- A guard on a robot's turret that keeps loose motor leads away from the swinging arm.
- Axes: x and y from the turret's vertical axis, z up from the milled seat.
- The leads rise from a 50 mm bush on the axis and arch up to z 155, at y below 40. They cross toward the arm only beyond x 65, into a cable clamp that begins at x 59.
- The arm carries a stop block that passes at y 55 and beyond. It sweeps a radius of 131 about a pivot at x -160, z 104.
- Seat: x -18 to 61, y 56 to 99, with M6 threads at (-3, 84) and (44, 84).
- Load: leads leaning on it as the robot moves.
- Open workshop air with spatter. 300 a year.

A thin wall between leads and arm does the job, so this is one piece of 3 mm DC01 sheet, laser cut and bent once. The inside bend radius equals the thickness.

The upright stands at y 60 to 63. Its tall strip, 28 mm wide and 164 high, stands where the stop block comes closest. The strip's edge at x -26 is 134 mm from the pivot, so the block passes with just under 3 mm to spare. Toward the clamp the top edge falls to 85 mm, and the plate ends at x 56.

The foot is 34 mm deep and turns away from the leads, so its two 6.6 mm screw holes stay clear of them. The strip is wider than the foot on one side; that part starts 13 mm up, clear of the bend. A 22 mm hole pierces the upright. Tumbling rounds the edges that the leads rub on, and powder coating follows.

CAD program (FreeCAD, mm):

```python
"""Harness bracket. Here y = 0 is the upright's face toward the leads, 60 from the turret's axis; x and z are the brief's. Only BRACKET_BOLTS has y from the axis."""

import math
import FreeCAD as App
import Part
from FreeCAD import Vector


CLEAR = {3: 3.4, 4: 4.5, 5: 5.5, 6: 6.6, 8: 9, 10: 11}
BRACKET_Y = 60
BRACKET_T = 3
BRACKET_FOOT = 34
BRACKET_X, BRACKET_BOLTS = (-13, 56), [(-3, 84), (44, 84)]
BRACKET_OUTLINE = [(56, 85, 10), (16, 103, 5), (2, 120, 5), (2, 164, 5), (-26, 164, 5), (-26, 13, 3), (BRACKET_X[0], 13)]
BRACKET_WINDOW = (-11, 28, 22)  # the hole in the upright: x, z and diameter


def point(axis, spot, level):
    u, v = spot[:2]
    return {"X": Vector(level, u, v), "Y": Vector(u, level, v)}[axis]


def corners(axis, level, points):
    """The outline of a polygon; a third number rounds that corner."""
    places = [point(axis, p, level) for p in points]
    turns = []
    for a, b, c, p in zip(places[-1:] + places[:-1], places, places[1:] + places[:1], points):
        if len(p) > 2:
            r = p[2]
            back, ahead = (a - b).normalize(), (c - b).normalize()
            half = back.getAngle(ahead) / 2
            reach = r / math.tan(half)
            middle = b + (back + ahead).normalize() * (r / math.sin(half) - r)
            turns.append((b + back * reach, middle, b + ahead * reach))
        else:
            turns.append((b, None, b))
    edges = []
    for (meet, middle, leave), following in zip(turns, turns[1:] + turns[:1]):
        if middle is not None:
            edges.append(Part.Arc(meet, middle, leave).toShape())
        edges.append(Part.LineSegment(leave, following[0]).toShape())
    return Part.Wire(edges)


def prism(axis, points, start, end):
    return Part.Face(corners(axis, start, points)).extrude(point(axis, (0, 0), end - start))


t, (left, right) = BRACKET_T, BRACKET_X
foot = prism("X", [(0, 0, 2 * t), (BRACKET_FOOT, 0), (BRACKET_FOOT, t), (t, t, t), (t, 10), (0, 10)], left, right)
upright = prism("Y", [(left, 10), (right, 10), *BRACKET_OUTLINE], 0, t)
bracket = foot.fuse(upright).removeSplitter()

x, z, d = BRACKET_WINDOW
holes = [Part.makeCylinder(d / 2, t + 2, Vector(x, -1, z), Vector(0, 1, 0))]
for x, y in BRACKET_BOLTS:
    holes.append(Part.makeCylinder(CLEAR[6] / 2, t + 2, Vector(x, y - BRACKET_Y, -1)))

result = bracket.cut(holes)
Part.show(result)
```
